- Joins a spindle motor's leads to the machine's power plug, on the side of a cast housing.
- Datum: the middle of the housing's lead window, 26 x 36, on a flat pad. u runs toward the tail, v down.
- The pad reaches from u -64 to 25 and from v -57 to 51. It has M5 threads at u -45 and 13, v ±23, and one for earth at u -30, v -20.
- A rubber grommet, 3 thick, reaches 2 beyond the window all round.
- Power receptacle: flange 44 square, 30 body, four M4 on 34 square, facing the tail.
- Sensor socket: M16 x 1.5 thread, facing down.
- Terminal board: 62 x 28, 34 high with its studs, two M4 screws.
- 400 V, 42 A; coolant splash, IP54. 400 a year.

At 400 a year a casting die wouldn't pay, so I mill the box from 6061 bar in one piece, with no seams to seal.

The receptacle's 44 flange sets the height: 53 leaves 7 under it and 2 over it. The box is 160 x 90 outside, and sits off-centre to the window so that the terminal board and the leads' bends fit in front of it. The long walls are 11 thick, because they hold the lid's M4 threads beside a gasket step; the end walls are 9 and the floor 6.

Both gaskets are 2 thick in recesses 1.6 deep. The metal faces meet and the rubber is squeezed by a fifth, whatever the screws' torque. The floor's groove runs round window and screws, so the M5 holes need no seals of their own. The terminal board's two M4 holes and the receptacle's four run right through the box, outside both gaskets, and with dry screws would let coolant in to the 400 V terminals. So those six screws go in with thread lock, which also seals their threads; a screw that has been taken out needs fresh thread lock. A recess 2.5 deep pinches the grommet against the housing.

The model, in FreeCAD:

```python
"""Terminal box."""

import FreeCAD as App
import Part
from FreeCAD import Vector

PITCH = {4: 0.7, 5: 0.8, 6: 1, 8: 1.25, 10: 1.5, 12: 1.75}
CLEARANCE = {4: 4.5, 5: 5.5, 6: 6.6, 8: 9, 14: 16}
THREAD_L = 12  # usual depth of the small blind threads
WINDOW = (26, 36, 8.5)
SOCKET_THREAD = 16
BOX, BOX_MIDDLE, BOX_WALL, BOX_END_WALL, BOX_FLOOR = (160, 90, 53), (-22, 5), 11, 9, 6
BOX_R, BOX_ROOM = 5, (BOX[0] - 2 * BOX_END_WALL, BOX[1] - 2 * BOX_WALL, 8.5)
BOX_SCREWS = [(u, v) for u in (-45, 13) for v in (-23, 23)]
LID_SCREWS = [(BOX_MIDDLE[0] + u, BOX_MIDDLE[1] + v) for u in (-75, -25, 25, 75) for v in (-40, 40)]
GASKET_W = 2.5
GASKET_SINK = 1.6
FLOOR_SEAL, FLOOR_SEAL_OFFSET, FLOOR_GROOVE_W = (78, 61, 7), -17.5, 4  # the groove's middle line, round window and screws
GROMMET_SINK = 2.5
GROMMET_RIM = 2
GROMMET_PLAY = 0.5
EARTH_AT = (-30, -20)
BOARD_AT = (-78, BOX_MIDDLE[1])
STUD_PITCH = 20
BOARD_SCREWS = [(14, side * STUD_PITCH / 2) for side in (-1, 1)]
RECEPTACLE_Z = 29
RECEPTACLE_BORE = 30
RECEPTACLE_SCREWS = [(u, v) for u in (-17, 17) for v in (-17, 17)]
DOWN = Vector(0, 0, -1)
RECEPTACLE_SEAT = Vector(BOX_MIDDLE[0] + BOX[0] / 2, BOX_MIDDLE[1], RECEPTACLE_Z)
SENSOR_SEAT = Vector(BOX_MIDDLE[0] + 53, BOX_MIDDLE[1] + BOX[1] / 2, 19)
BOARD_SEAT = Vector(*BOARD_AT, BOX_FLOOR)


def drilled(d, depth):
    """A blind hole below z = 0, with the drill's point."""
    hole = Part.makeCylinder(d / 2, depth, Vector(0, 0, 0), DOWN)
    point = Part.makeCone(d / 2, 0, 0.3 * d, Vector(0, 0, -depth), DOWN)
    return hole.fuse(point)


def tapped(d, depth):
    """A blind thread below z = 0; the core hole runs three pitches further."""
    pitch = PITCH[d]
    core = drilled(round(d - pitch, 1), depth + 3 * pitch)
    return core.fuse(Part.makeCylinder(d / 2, depth, Vector(0, 0, 0), DOWN)).removeSplitter()


def widened(size, by):
    """A rounded rectangle's length, width and radius, with its edge moved outward."""
    return size[0] + 2 * by, size[1] + 2 * by, size[2] + by


def rounded_block(size, height, middle=(0, 0), z=0):
    """A block on a rounded rectangle, given as length, width and radius."""
    length, width, radius = size
    corner = Vector(middle[0] - length / 2, middle[1] - width / 2, z)
    block = Part.makeBox(length, width, height, corner)
    return block.makeFillet(radius, [e for e in block.Edges if e.BoundBox.ZLength > height / 2])


def floor_seal(width):
    middle = (FLOOR_SEAL_OFFSET, 0)
    outer = rounded_block(widened(FLOOR_SEAL, width / 2), GASKET_SINK, middle)
    inner = rounded_block(widened(FLOOR_SEAL, -width / 2), GASKET_SINK, middle)
    return outer.cut(inner)


box = rounded_block((BOX[0], BOX[1], BOX_R), BOX[2], BOX_MIDDLE)
box = box.cut(rounded_block(BOX_ROOM, BOX[2], BOX_MIDDLE, BOX_FLOOR))
box = box.cut(rounded_block(widened(BOX_ROOM, GASKET_W), GASKET_SINK, BOX_MIDDLE, BOX[2] - GASKET_SINK))
box = box.cut(floor_seal(FLOOR_GROOVE_W))
box = box.cut(rounded_block(widened(WINDOW, GROMMET_RIM + GROMMET_PLAY), GROMMET_SINK))
box = box.cut(rounded_block(WINDOW, BOX_FLOOR))

holes = [Part.makeCylinder(CLEARANCE[5] / 2, BOX_FLOOR, Vector(x, y, 0)) for x, y in BOX_SCREWS + [EARTH_AT]]

lid_thread = tapped(4, THREAD_L)
holes += [lid_thread.translated(Vector(x, y, BOX[2])) for x, y in LID_SCREWS]

inward = Vector(-1, 0, 0)
holes.append(Part.makeCylinder(RECEPTACLE_BORE / 2 + 0.25, BOX_END_WALL, RECEPTACLE_SEAT, inward))
for u, v in RECEPTACLE_SCREWS:  # right through; thread lock on the screws seals them
    holes.append(Part.makeCylinder(2, BOX_END_WALL, RECEPTACLE_SEAT + Vector(0, v, -u), inward))

holes.append(Part.makeCylinder(SOCKET_THREAD / 2, BOX_WALL, SENSOR_SEAT, Vector(0, -1, 0)))

for x, y in BOARD_SCREWS:  # right through, and sealed likewise
    holes.append(Part.makeCylinder(2, BOX_FLOOR, BOARD_SEAT + Vector(x, y, 0), DOWN))

for hole in holes:
    box = box.cut(hole)

result = box
Part.show(result)
```
